On a wall plastering robot, this piece joins the mast's upright back plate and the foot of its rear brace to a tilting platform. Measure from the back plate's rear face and the platform's top. The platform begins 42 mm behind that face and has M10 threads 58 and 220 mm behind it, 80 mm either side of centre. The back plate is 200 mm wide and comes with four M8 screws, 10 mm up, at 27 and 80 mm either side. The brace's two brackets take M6 screws 281 and 323 mm back, 44 mm either side. A tilt sensor takes M4 screws 80 mm back, 41 mm either side. With the wall pushing on the mast, the brace presses down with 1.4 kN and the back plate pulls up with as much. Yearly need: 200.

All the interfaces lie on one flat piece, so I saw it from 200 × 20 mm bar in 6061-T6, 340 mm long. That carries it past the brace's rear screws.

The thickness comes from the front end: an M8 thread at mid-height leaves 6 mm of metal above and below. Those four threads are 22 mm deep. Bending is small: 1.4 kN × 58 mm = 81 N m at the front M10 holes, about 7 MPa.

Only the front end is milled. If it were 0.1 mm out of square over its 20 mm, a 2 m mast would lean 10 mm and the brace would have to bend it straight. The rear end stays as sawn.

The platform's screws pass through 11 mm holes. The M6 holes are tapped right through and the sensor's M4 holes 10 mm deep.

CAD program (CadQuery, mm):

```python
"""Mast shoe. Its front end, on x = 0, takes the back plate."""

import cadquery as cq

PITCH = {3: 0.5, 4: 0.7, 5: 0.8, 6: 1, 8: 1.25, 10: 1.5, 12: 1.75, 16: 2}
CORE = {3: 2.5, 4: 3.3, 5: 4.2, 6: 5, 8: 6.8, 10: 8.5, 12: 10.2, 16: 14}
CLEAR = {3: 3.4, 4: 4.5, 5: 5.5, 6: 6.6, 8: 9, 10: 11, 12: 13}
PLATE = 20  # aluminium flat bar
SENSOR_X = -150
PLATFORM_Z = 740
PLATFORM_T = 40
SHOE_REAR, SHOE_Z = -410, PLATFORM_Z + PLATFORM_T
SHOE_BOLTS = [(x, y) for x in (-290, -128) for y in (-80, 80)]
MAST_W = 200
MAST_D = 40
GUIDE_H = 30
BACK_X = -MAST_D / 2 - GUIDE_H - PLATE
BACK_BOLT_Y = (-80, -27, 27, 80)
SK20 = (20, 31, 42, 60, 20, 6, 5)
STRUT_FOOT = (-372, SHOE_Z + PLATE + SK20[1])
STRUT_SUPPORT_Y = 44
EAR = 6
SENSOR = (70, 50, 90)
STRUT_FOOT_BOLTS = [(STRUT_FOOT[0] + u * SK20[2] / 2, v * STRUT_SUPPORT_Y) for v in (-1, 1) for u in (-1, 1)]
SENSOR_BOLTS = [(SENSOR_X, v * (SENSOR[0] / 2 + EAR)) for v in (-1, 1)]
BACK_BOLTS = [(y, SHOE_Z + PLATE / 2) for y in BACK_BOLT_Y]


def tapped(body, centres, size, depth):
    """Blind tapped holes, drilled three pitches deeper than the thread."""
    return (
        body.pushPoints(centres)
        .hole(size, depth)
        .pushPoints(centres)
        .hole(CORE[size], depth + 3 * PITCH[size])
    )


SENSOR_THREAD = 10
SHOE_THREAD = 22

top = cq.Workplane("XY", origin=(-BACK_X, 0, PLATE))
front = cq.Workplane("YZ", origin=(0, 0, -SHOE_Z))

shoe = (
    cq.Workplane("XY", origin=(SHOE_REAR - BACK_X, 0, 0))
    .box(BACK_X - SHOE_REAR, MAST_W, PLATE, centered=(False, True, False))
    .copyWorkplane(top)
    .pushPoints(SHOE_BOLTS)
    .hole(CLEAR[10])
    .pushPoints(STRUT_FOOT_BOLTS)
    .hole(6)
)
shoe = tapped(shoe, SENSOR_BOLTS, 4, SENSOR_THREAD)
shoe = tapped(shoe.copyWorkplane(front), BACK_BOLTS, 8, SHOE_THREAD)

result = shoe
```
